We need a cover for the patient's side of the left column on a walking trainer. It keeps hands and clothing away from a lift actuator inside.

Datum: the top face of the base rail, midway between the column's two uprights. The uprights are 25 mm wide, with outer faces 135 mm either side of the middle. They carry M5 threads 122.5 mm either side, at heights of 22 and 497 mm. An end plate of the front rails is bolted to the front upright's outer face, from 347 to 642 mm high, and stands 8 mm past the uprights toward the patient.

A moving skirt passes 4.8 mm in front of the uprights. Its lower edge travels from 335 to 505 mm high, and no open gap may appear under it. Guide blocks come down to 527 mm in the cover's own plane. A 6 mm hex key must reach the actuator at 62 mm, on the middle line.

The cover carries no load. It is used indoors and wiped with disinfectant. We need 200 a year.

The cover only has to stay flat and keep out of the skirt's way, so I use 1.2 mm 5052 sheet, laser cut and painted white. That leaves 3.6 mm to the skirt.

The top edge is set by the lift. At full height the skirt's edge stands at 505 mm, and the guide blocks come down to 527. I end the panel at 512, which keeps a 7 mm overlap at the top of the travel and 15 mm below the blocks.

The panel is 268 mm wide and starts 2 mm above the rail. At 270 mm, flush with the uprights' outer faces, its front edge would meet the front rails' end plate with no gap, and a small error in cutting or drilling could keep it from going on. So each side edge stands 1 mm in from those faces, and the panel fits either way round. Four 5.5 mm holes take the M5 screws. A 10 mm hole at 62 mm lets the hex key through, which measures 6.9 mm over its corners, so the lift can be wound down with the panel on. No folds are needed, because the screws hold it against both uprights.

The model, in build123d:

```python
"""Inner panel. x = 0 is midway between the uprights; y is the height above the floor, with the rail's top face at y = 143."""

from build123d import *

SKIN = 1.2
RAIL_TUBE = (50, 30, 2)
COLUMN_TUBE = (50, 25, 2)
CLEAR = {3: 3.4, 4: 4.5, 5: 5.5, 6: 6.6, 8: 9, 10: 10.5, 12: 13}
RAIL_Z = 128
RAIL_TOP = RAIL_Z + RAIL_TUBE[1] / 2
COLUMN_HALF = 135
COLUMN_X = COLUMN_HALF - COLUMN_TUBE[1] / 2
INNER_PANEL_SCREWS = [(s * COLUMN_X, z) for z in (165, 640) for s in (-1, 1)]
INNER_PANEL_TOP = 655
SIDE_GAP = 1  # clears the front rails' end plate; the same on both sides, so that the panel fits either way round
WINDER_Z = 205
WINDER_HOLE = 10
CUT = Mode.SUBTRACT


def outline(*corners):
    """A polygon whose corners (x, y, radius) are rounded."""
    with BuildSketch() as shape:
        with BuildLine():
            Polyline(*[c[:2] for c in corners], close=True)
        make_face()
        for x, y, *radius in corners:
            if radius:
                fillet(shape.vertices().sort_by_distance((x, y, 0))[0], radius[0])
    return shape.sketch


def punch(points, d):
    with Locations(*points):
        Circle(d / 2, mode=CUT)


battery_screws = []

with BuildPart() as piece:
    with BuildSketch():
        add(outline(*[(s * (COLUMN_HALF - SIDE_GAP), z, 2) for s, z in ((-1, RAIL_TOP + 2), (1, RAIL_TOP + 2), (1, INNER_PANEL_TOP), (-1, INNER_PANEL_TOP))]))
        punch(INNER_PANEL_SCREWS + battery_screws, CLEAR[5])
        punch([(0, WINDER_Z)], WINDER_HOLE)
    extrude(amount=SKIN / 2, both=True)

result = piece.part
```
